- Horizontal edge member of a welded cabinet frame, 800 wide and 600 deep: front and rear, top and bottom. 2,400 a year. Four uprights of 1976 mm and four side members of 510 mm may share its section.
- It joins two 45 mm square uprights, whose facing sides stand 710 mm apart.
- Panels, door and roof lie between the frame's outer edges and end at least 15 mm inside them. Their seals need a flat face 14 mm behind each outside face, unbroken from 23 to 37 mm from the edge.
- Rails, door stay and lock keepers are screwed on from inside with 5.5 mm thread-forming screws, 30 mm from the outside. From the cabinet's middle they sit at 187.5, 162.5 and 62.5 mm to the left, and at 287.5, 312.5 and 337.5 mm to the right.
- A lower member carries up to a quarter of the 550 kg cabinet, 1350 N, at 187.5 mm left of the middle.
- Dusty rooms, IP31.

The member has to be beam, seal face and screw rail in one. I roll it from 1.5 mm steel strip. With uprights and side members in the same section, 600 cabinets use about 7.7 km a year, which can carry a set of rolls.

The section is 45 mm square over all. An 11 mm nose reaches the outer edge, so the panels can lie flush inside it. Two faces set back 14 mm take the seals, flat from about 18 to 41 mm. The seam is welded at the inner corner, which closes the section.

Taken as a 31 mm square tube without its nose, and with a screw hole at the load, it sees 1350 x 167.5 x 542.5 / 710 = 173,000 Nmm over about 1,510 mm3, or 115 MPa.

Each inner wall has 28 holes of 4.3 mm at 25 mm pitch. All the listed screws fall on this row, so one punching pattern serves all four positions. The seal faces stay unpierced.

CAD program (FreeCAD, mm):

```python
"""Width member, drawn on end: z runs along it from its middle, x and y run inward from its two outside faces."""

import FreeCAD as App
import Part
from FreeCAD import Vector
from math import tan

WIDTH = 800
FRAME, NOSE = 45, 11  # the rolled section over all, and the nose that shows round the panels
FRAME_T, FRAME_R, SEAT, NECK = 1.5, 2.5, 14, 2  # wall, bend radius, depth of the sealing faces, spread of the nose's neck
GRID, GRID_IN = 25, 30  # fixing holes: pitch, and distance from the outside
INNER_X = WIDTH / 2 - FRAME
PILOT = {2.9: 2.3, 3.9: 3.1, 4.8: 3.8, 5.5: 4.3}


def row(count, pitch):
    return [(k - (count - 1) / 2) * pitch for k in range(count)]


def strip(points, t, r):
    """Section of a sheet of thickness t that is bent along a middle line, with inside radius r."""
    points = [Vector(x, y, 0) for x, y in points]
    ways = [(b - a).normalize() for a, b in zip(points, points[1:])]
    normals = [Vector(-w.y, w.x, 0) for w in ways]
    start, end = [Part.makeLine(points[k] - normals[k] * (t / 2), points[k] + normals[k] * (t / 2)) for k in (0, -1)]
    sides = []
    for off in (-t / 2, t / 2):
        edges = []
        last = points[0] + normals[0] * off
        for corner, a, b, m, n in zip(points[1:], ways, ways[1:], normals, normals[1:]):
            hand = 1 if a.cross(b).z > 0 else -1
            centre = corner - a * ((r + t / 2) * tan(a.getAngle(b) / 2)) + m * (hand * (r + t / 2))
            arc = [centre + v * (off - hand * (r + t / 2)) for v in (m, (m + n).normalize(), n)]
            edges += [Part.makeLine(last, arc[0]), Part.Arc(*arc).toShape()]
            last = arc[2]
        edges.append(Part.makeLine(last, points[-1] + normals[-1] * off))
        sides.append(edges)
    return Part.Face(Part.Wire([*sides[0], end, *sides[1][::-1], start]))


def frame_line():
    """Middle line of the closed rolled section, from one edge of its seam round the nose to the other."""
    t = FRAME_T / 2
    side = [(FRAME - t, SEAT + t), (SEAT + t + NECK, SEAT + t), (NOSE - t, NOSE - t - NECK), (NOSE - t, t)]
    return [(FRAME - t, FRAME - FRAME_T - 0.3), *side, (t, t), *[(y, x) for x, y in side[::-1]], (FRAME, FRAME - t)]


def frame_holes(length):
    return row(2 * round(length / 2 / GRID - 0.3), GRID)


length = 2 * INNER_X

section = strip(frame_line(), FRAME_T, FRAME_R)
part = section.translated(Vector(0, 0, -length / 2)).extrude(Vector(0, 0, length))

drills = []
for z in frame_holes(length):
    low = FRAME - 2 * FRAME_T
    drills.append(Part.makeCylinder(PILOT[5.5] / 2, 3 * FRAME_T, Vector(low, GRID_IN, z), Vector(1, 0, 0)))
    drills.append(Part.makeCylinder(PILOT[5.5] / 2, 3 * FRAME_T, Vector(GRID_IN, low, z), Vector(0, 1, 0)))

result = part.cut(drills)
Part.show(result)
```
